Top shell of the hand grip on a car charging connector; a lower shell completes it. Yearly need: 20,000.

Datum: centre of the nose's back plane, z toward the cable, y up.

- Nose: bears on the shell's rim at z 1.6. Outline there 71 wide, 28.5 above and 35.5 below centre, top flat for 30. A sealing ring presses 1.5 to 2.9 mm inside the edge.
- Nose screws: 2.9 mm tapping, at x ±19, y 11. Spacers end at z 21, screw tips at 34.7.
- End cap: 50 mm disc, square to an axis that leaves z 68 at 45° downward, 89 mm along it. One 2.9 mm screw, 21 above that axis, enters 10 mm.
- Cable clamp's saddle: a plate 42.8 mm across and 2.5 thick, flush in the tail, with a slot 6 wide round the cap screw's boss. Its 4 mm peg, 15.5 above the same axis, is held between that boss's rib and the cap.
- Lower shell: in side view they meet through (z 1.6, y -13), (29, -14.5), (42, 4) and (73, -4), then along the grip.
- The inside is filled with potting resin.
- Loads: 250 N on the grip; a car's wheel.
- Rain, -25 to 40 °C; live parts inside.

A bent, hollow, insulating grip that gets driven over wants a tough plastic: PC V0, injection moulded, with 3 mm walls backed by the resin.

The tool opens along the nose's axis. The rim against the nose is therefore formed in one piece of steel over this shell, and the gate is kept off the face where the ring presses. The grip is a little over 40 mm across, which a hand closes round, and swells to 50 mm at the cap.

Along the joint the inner half of the wall runs on as a tongue, 1.4 mm past the line, for glue. The outer half stops 0.4 mm short, which leaves an even groove instead of a step.

Two ribbed bosses start at z 21, where the spacers end. Their holes run to z 37, so the 2.9 mm screws bite over 13.7 mm. The cap's screw has its own boss, with a blind hole that is drilled after moulding because it lies at 45° to the tool's opening.

CAD program (build123d, mm):

```python
"""Upper handle."""

from functools import cache
from math import cos, radians, sin, tan
from build123d import *

WALL = 3
THIN = 2.5
DRAFT = 1
FINE_DRAFT = 0.6
SMALL_PILOT = 2.4
NOSE_SCREWS, POST_Z = [(x, y) for x in (-19, 19) for y in (-11, 11)], 21
HEAD_Z = 1.6
KNEE_Z, GRIP_ANGLE, GRIP_L, CAP_R = 68, 45, 89, 25  # side profile
HEAD_ROWS = [(HEAD_Z, 35.5, 28.5, 35.5, 15), (17, 34, 28, 34, 14), (34, 29, 26.8, 29, 12), (50, 23, 25, 23.5, 10)]
KNEE_ROW = (20, 22, 23, 8.5)
GRIP_ROWS = [(22, 20.3, 21, 22, 8), (45, 21, 21.5, 22.3, 7), (65, 22.3, 22.5, 22.8, 4.5), (78, 23.7, 23.8, 23.8, 2.5), (GRIP_L, CAP_R, CAP_R, CAP_R, 1)]
SEAM = [(-30, -11.5), (29, -14.5), (42, 4), (73, -4), (173, -104)]  # z, y of the joint between the shells
SEAM_R, SEAM_W = 8, 0.4
LAP, LAP_RISE, CAP_BOSS_L, CAP_PILOT_L, NOSE_PILOT_Z = 1.4, 2.5, 13, 10.5, 37
CAP_SCREW_R = 21
CAP_SCREW_ANGLES = (90, 225, 315)
CAP_SCREWS = [(CAP_SCREW_R * cos(radians(a)), CAP_SCREW_R * sin(radians(a))) for a in CAP_SCREW_ANGLES]
KNEE = Pos(0, 0, KNEE_Z) * Rot(GRIP_ANGLE, 0, 0)
HANDLE_END = KNEE * Pos(0, 0, GRIP_L)
ON_BASE = (Align.CENTER, Align.CENTER, Align.MIN)
CUT = Mode.SUBTRACT


def prism(sketch, z0, z1, taper=0, mode=Mode.ADD, end_r=0):
    """Extrudes a sketch from z0 to z1, narrowing by the draft; end_r rounds its far end."""
    with BuildPart() as block:
        extrude(sketch.moved(Pos(0, 0, z0)).faces(), z1 - z0, dir=(0, 0, 1))
        if taper:
            draft(block.faces().filter_by(Axis.Z, reverse=True), Plane((0, 0, z0), z_dir=(0, 0, z1 - z0)), taper)
        if end_r:
            fillet(level(block, z1).edges(), end_r)
    add(block.part, mode=mode)


def level(piece, z):
    """The largest flat face at a height."""
    return piece.faces().filter_by(Plane.XY).filter_by_position(Axis.Z, z - 0.01, z + 0.01).sort_by(SortBy.AREA)[-1]


def posts(places, d, root, tip, draft=DRAFT, mode=Mode.ADD):
    """Drafted round bosses, d across at the tip."""
    with Locations(*places), Locations(Pos(0, 0, root) * Rot(180 * (tip < root), 0, 0)):
        Cone(d / 2 + abs(tip - root) * tan(radians(draft)), d / 2, abs(tip - root), align=ON_BASE, mode=mode)


def holes(places, d, z0, z1):
    with Locations(*places), Locations((0, 0, (z0 + z1) / 2)):
        Cylinder(d / 2, abs(z1 - z0), mode=CUT)


def oblong(w, h, r=0, at=(0, 0)):
    with BuildSketch() as shape, Locations(at):
        RectangleRounded(w, h, r) if r else Rectangle(w, h)
    return shape.sketch


def section(place, half, above, below, spine, inset, rise=0):
    half, above, below = half - inset, above - inset, below - inset
    quarter = lambda *points: Edge.make_bezier(*points, weights=[1, cos(radians(45)), 1])
    return place * Wire([Edge.make_line((spine, above), (-spine, above)), quarter((-spine, above), (-half, above), (-half, rise)), quarter((-half, rise), (-half, -below), (0, -below)),
                         quarter((0, -below), (half, -below), (half, rise)), quarter((half, rise), (half, above), (spine, above))])


def faired(rows):
    """Twice as many rows, on a smooth curve from the first to the last."""
    mean = lambda a, b: [(p + q) / 2 for p, q in zip(a, b)]
    between = [mean(a, b) for a, b in zip(rows, rows[1:])]
    eased = [mean(row, mean(a, b)) for row, a, b in zip(rows[1:], between, between[1:])] + [rows[-1]]
    return [rows[0], *(row for pair in zip(between, eased) for row in pair)]


@cache
def handle_body(inset, rise=0):
    """rise lifts the widest line above the seam, which gives the lap between the shells its draft."""
    slope = radians(GRIP_ANGLE)
    rows = [*((0, z, 0, *row) for z, *row in HEAD_ROWS), (0, KNEE_Z, GRIP_ANGLE / 2, *KNEE_ROW),
            *((-s * sin(slope), KNEE_Z + s * cos(slope), GRIP_ANGLE, *row) for s, *row in GRIP_ROWS)]
    return Solid.make_loft([section(Pos(0, y, z) * Rot(tilt, 0, 0), *row, inset, rise) for y, z, tilt, *row in faired(rows)])


def under_seam(grow):
    (z0, _), (_, y1) = SEAM[0], SEAM[-1]
    with BuildPart() as zone:
        with BuildSketch(Plane.ZY) as side:
            Polygon((z0, y1), *SEAM[::-1], align=None)
            fillet(side.vertices(), SEAM_R)
            if grow:
                offset(amount=grow)
        extrude(amount=4 * CAP_R, both=True)
    return zone.part


def handle_bosses(side):
    """Bosses for the nose's and the end cap's screws, in the upper (1) or lower (-1) shell."""
    front, rear = ([p for p in screws if p[1] * side > 0] for screws in (NOSE_SCREWS, CAP_SCREWS))
    with BuildPart() as bosses:
        for x, y in front:
            prism(oblong(SMALL_PILOT + WALL, SMALL_PILOT + WALL, 2, (x, y)), POST_Z, KNEE_Z, -FINE_DRAFT)
            prism(oblong(THIN, 14, at=(x, y + 7 * side)), KNEE_Z, POST_Z + 1, FINE_DRAFT)
        for x, y in rear:
            with BuildSketch(Plane(HANDLE_END)), Locations((x, y + 3 * side)):
                SlotCenterToCenter(6, SMALL_PILOT + WALL, rotation=90)
                Rectangle(1.6, 15.4)  # rib under the saddle's peg
            extrude(amount=-CAP_BOSS_L)
        add(handle_body(WALL - 0.7), mode=Mode.INTERSECT)
    add(bosses.part)
    posts(front, SMALL_PILOT - 0.35, POST_Z, NOSE_PILOT_Z, FINE_DRAFT, CUT)


def cap_pilots():
    places = [HANDLE_END * Pos(p) for p in CAP_SCREWS]
    holes(places, SMALL_PILOT, -CAP_PILOT_L, 0)
    posts(places, 0, -CAP_PILOT_L, -CAP_PILOT_L - SMALL_PILOT / 2 / tan(radians(59)), 59, CUT)


drilled = True

with BuildPart() as shell:
    add(handle_body(0))
    add([handle_body(WALL), under_seam(-LAP)], mode=CUT)
    add(under_seam(SEAM_W) - handle_body(WALL / 2 + 0.05, LAP_RISE), mode=CUT)  # leaves the tongue that is glued
    handle_bosses(1)
    if drilled:
        cap_pilots()

result = shell.part
```
